A friction disc must turn with a motor's shaft yet slide along it by a few tenths of a millimetre as the holding brake opens and closes. The shaft's shoulder is flat out to 18.8 mm diameter. From it rearward, the seat is 17.025 mm in diameter with a 5 mm wide key from 1 to 13 mm, standing 2 mm above the seat; the phenolic disc, 5 mm thick and with a 0.8 mm lead-in at each end of its hole, lies at 7.8 to 12.8 mm, and directly behind it a steel armature with a 24 mm bore must never be touched. The joint carries up to 6.7 N m with no more than 0.5 degree of play, the disc is put on from the rear, a fixed plate with a 36 mm bore surrounds the part further forward, and 10,000 are needed a year.

Twelve splines spread 6.7 N m over the soft disc. At 14 mm radius that is 479 N in all. With 2.9 mm of full engagement and 1.21 mm of straight flank between the corner radii, the pressure is 479 / (12 x 2.9 x 1.21) = 11.4 MPa.

The section is constant along the axis, so the hub is pressed and sintered in steel with splines and keyway complete. The splines are 3.4 mm wide, between 26 and 30 mm diameter. With 0.05 mm a side in the disc, the play is 0.1 / 14 rad, or 0.4 degree.

The hub is 12 mm long and ends 0.8 mm short of the armature, whose bore is smaller than the splines. Lead-ins at both ends help the disc on and the hub onto its seat. The 17 mm bore is a press fit, and at least 2.1 mm of wall remains over the keyway. The bore's lead-ins are smaller than those on the teeth, which are 0.5 mm deep with a 0.8 mm run: that size would open the bore to 19 mm, past the shoulder's flat, and the hub would stop on an edge, 0.06 mm too far forward. The bore's lead-in is therefore 0.3 mm deep with a 0.3 mm run, and at both ends, since the hub fits either way round; it opens to 18 mm and leaves a flat seat 0.4 mm wide on the shoulder.

The model, in build123d:

```python
"""Brake hub. Z runs forward along the shaft: z = 0 is the hub's rear end, and z = 12 lies at the shaft's shoulder."""

from build123d import *

HUB_KEY = (5, 12, 3, 2.1)
KEY_PLAY = 0.04
SINTER_EDGE = (0.5, 0.2, 0.8)  # a pressed lead-in: depth, flat, run
BORE_EDGE = (0.3, 0.2, 0.3)  # the bore's is smaller, to leave a flat seat on the shaft's shoulder
HUB_L = 12
HUB_BORE = 17
SPLINES = 12
SPLINE_ROOT = 26
SPLINE_TIP = 30
SPLINE_W = 3.4


def outline(points, plane=Plane.XY):
    """A closed outline; a third number rounds that corner."""
    with BuildSketch(plane) as sketch:
        Polygon(*[p[:2] for p in points], align=None)
        for p in points:
            if len(p) == 3:
                fillet(sketch.vertices().sort_by_distance(p[:2])[0], p[2])
    return sketch.sketch


def profile(points):
    """Half a section as (radius, z), to revolve about Z."""
    return outline(points, Plane.XZ)


def keyway(key, bore):
    with BuildSketch() as sketch:
        Rectangle(bore / 2 + key[3], key[0] + KEY_PLAY, align=(Align.MIN, Align.CENTER))
    return sketch.sketch


def pressed_edge(radius, way, z, up, size=SINTER_EDGE):
    """A sintered lead-in from an end face at z to a wall; the metal lies outward (way 1) or inward of the wall, and toward up of the face."""
    depth, flat, run = size
    return [(radius + way * (flat + run), z), (radius + way * flat, z + up * depth), (radius, z + up * depth)]


def spline(grow=0):
    with BuildSketch() as sketch:
        with PolarLocations(SPLINE_TIP / 2, SPLINES):
            Rectangle(SPLINE_TIP - SPLINE_ROOT + 2, SPLINE_W + 2 * grow)
        Circle(SPLINE_ROOT / 2 + 2 * grow)
        Circle(SPLINE_TIP / 2 + 2 * grow, mode=Mode.INTERSECT)
        fillet(sketch.vertices(), 0.4)
    return sketch.sketch


with BuildPart() as hub:
    extrude(spline(), HUB_L)
    for z, up in ((0, 1), (HUB_L, -1)):  # lead-ins on the teeth
        edge = pressed_edge(SPLINE_TIP / 2, -1, z, up)
        revolve(profile([*edge[:2], (SPLINE_TIP, edge[1][1]), (SPLINE_TIP, z)]), Axis.Z, mode=Mode.SUBTRACT)
    revolve(profile([(0, 0), *pressed_edge(HUB_BORE / 2, 1, 0, 1, BORE_EDGE), *pressed_edge(HUB_BORE / 2, 1, HUB_L, -1, BORE_EDGE)[::-1], (0, HUB_L)]), Axis.Z, mode=Mode.SUBTRACT)
    extrude(keyway(HUB_KEY, HUB_BORE), HUB_L, mode=Mode.SUBTRACT)

result = hub.part
```
